Where a steering rod enters a model submarine's dry compartment, two O-rings in a brass gland seal it. This nut closes the gland on the wet side.

- Rod: 2 mm, sliding ±7.7 mm, kept straight by the nut as well as by the gland.
- Gland, measured inward from its flange face: M6 × 1 thread to 7.2 mm, then a plain 5 mm bore to 12 mm. The flange is 11 mm across.
- O-rings: two of 2 × 1.8 mm in the plain bore. They must stay in it, but must not be clamped endwise, or the servo would have to fight them.
- Fitted and removed with the fingers.
- Fresh water, down to 1.5 m.
- 4,000 a year, two to a boat.

Every surface is round, so the nut is turned complete from brass bar: it threads cleanly, stands in water and runs well on a steel rod.

The head seats on the gland's flange, so the depth of the nose is fixed by the part and not by how hard it is tightened. The nose reaches 7.5 mm, just past the thread into the plain bore. That leaves 12 - 7.5 = 4.5 mm for two rings of 1.8, so they are held in place yet stay free endwise.

The nose is plain and 4.6 across, which passes the M6 thread and gives the rings a smooth face. The thread runs from 1.5 to 5.5 mm below the head, with a relief above it so that the head can seat.

A 2.1 mm bore through the full 11 mm guides the rod. The head is 9 across and 3.5 high, knurled for the fingers.

The part in CadQuery (millimetres):

```python
"""Gland nut. A hollow bolt with a knurled head, which stands on z = 0; its plain nose keeps the O-rings in the bore."""

import cadquery as cq

GLAND_THREAD = 6
GLAND_GUIDE = 2.1
GLAND_NUT_D, GLAND_NUT_H, GLAND_NUT_L, GLAND_NUT_THREAD_L, GLAND_NOSE_D = 9, 3.5, 7.5, 5.5, 4.6

GLAND_RELIEF = (4.6, 1.5)  # diameter and width

bore, nose, neck, thread = GLAND_GUIDE / 2, GLAND_NOSE_D / 2, GLAND_RELIEF[0] / 2, GLAND_THREAD / 2
nut = (
    cq.Workplane("XZ")
    .polyline([
        (bore, -GLAND_NUT_L),
        (nose, -GLAND_NUT_L),
        (nose, -GLAND_NUT_THREAD_L),
        (thread, thread - nose - GLAND_NUT_THREAD_L),
        (thread, -GLAND_RELIEF[1]),
        (neck, -GLAND_RELIEF[1]),
        (neck, 0),
        (GLAND_NUT_D / 2, 0),
        (GLAND_NUT_D / 2, GLAND_NUT_H),
        (bore, GLAND_NUT_H),
    ])
    .close()
    .revolve(360, (0, 0, 0), (0, 1, 0))
)

result = nut
```
